The hood over a cutting machine's saddle opens at the top for service. This is the rear half of its lid. It keeps metal dust off valves and wiring, and it must come off while the cable chain and its lines stay in place.

x is from the hood's middle, y backward from the seam with the front half.
- The hood's sides have outer faces at x ±140 and flat flanges on top, with M4 threads at x ±124, y 20 and 285.
- The back panel's outer face is at y 307; its top edge is level with the flanges.
- A cable chain rises vertically through the lid: 72 mm wide over its pivots, 40 mm deep, centred on x 0, y 25.

The saddle accelerates at 0.8 g. Nothing rests on the lid. One a machine, 100 a year.

A flat sheet is enough here, because the flanges carry it on both sides and nothing rests on it. It is 5052 aluminium, 2 mm thick, laser cut and powder coated, and weighs under half a kilogram on a saddle that accelerates hard.

At 280 x 307 mm it ends flush with the hood's sides and with the back panel, whose top edge it covers.

The chain decides the one special feature. A closed hole would trap the chain, so the opening is a notch in the front edge, 80 mm wide and 50 mm deep. It leaves 4 mm at the sides of the chain and 5 mm front and back. With four M4 screws out, the lid slides backward off the chain and no line is undone. The notch's corners have 4 mm radii.

The part in CadQuery (millimetres):

```python
"""Rear hood lid. The seam with the front half lies at y = -100, the underside at z = 0."""

import cadquery as cq

Z_CHAIN_WIDTH, Z_CHAIN_HEIGHT = 70, 40
Z_CHAIN_HEIGHT_CLEARANCE = 10
SHEET = 2
SADDLE_W = 276
CHEEK_BACK = 205
HOOD_V = (-345, CHEEK_BACK)
HOOD_FLANGE = 22
HOOD_LID_SCREWS = (-295, -120, -80, 185)
HOOD_LID_SEAM = -100  # the lid parts at the Z chain, and comes off with the lines in place
CLEAR = {3: 3.4, 4: 4.5, 5: 5.5, 6: 6.6, 8: 9, 10: 11, 12: 13.5}
SIDES = (-1, 1)

HOOD_LID_SPOTS = [(side * (SADDLE_W / 2 - HOOD_FLANGE + 8), v) for side in SIDES for v in HOOD_LID_SCREWS]


def hood_lid(front, back):
    return (
        cq.Workplane("XY")
        .center(0, (front + back) / 2)
        .rect(SADDLE_W + 2 * SHEET, back - front)
        .extrude(SHEET)
        .edges("|Z")
        .fillet(2)
        .faces(">Z")
        .workplane(origin=(0, 0, SHEET))
        .pushPoints([(x, v) for x, v in HOOD_LID_SPOTS if front < v < back])
        .hole(CLEAR[4])
    )


# the Z chain rises here
chain_notch = (
    cq.Workplane("XY")
    .center(0, HOOD_LID_SEAM)
    .rect(Z_CHAIN_WIDTH + 10, 2 * (Z_CHAIN_HEIGHT + Z_CHAIN_HEIGHT_CLEARANCE))
    .extrude(SHEET)
    .edges("|Z")
    .fillet(4)
)

result = hood_lid(HOOD_LID_SEAM, HOOD_V[1] + SHEET).cut(chain_notch)
```
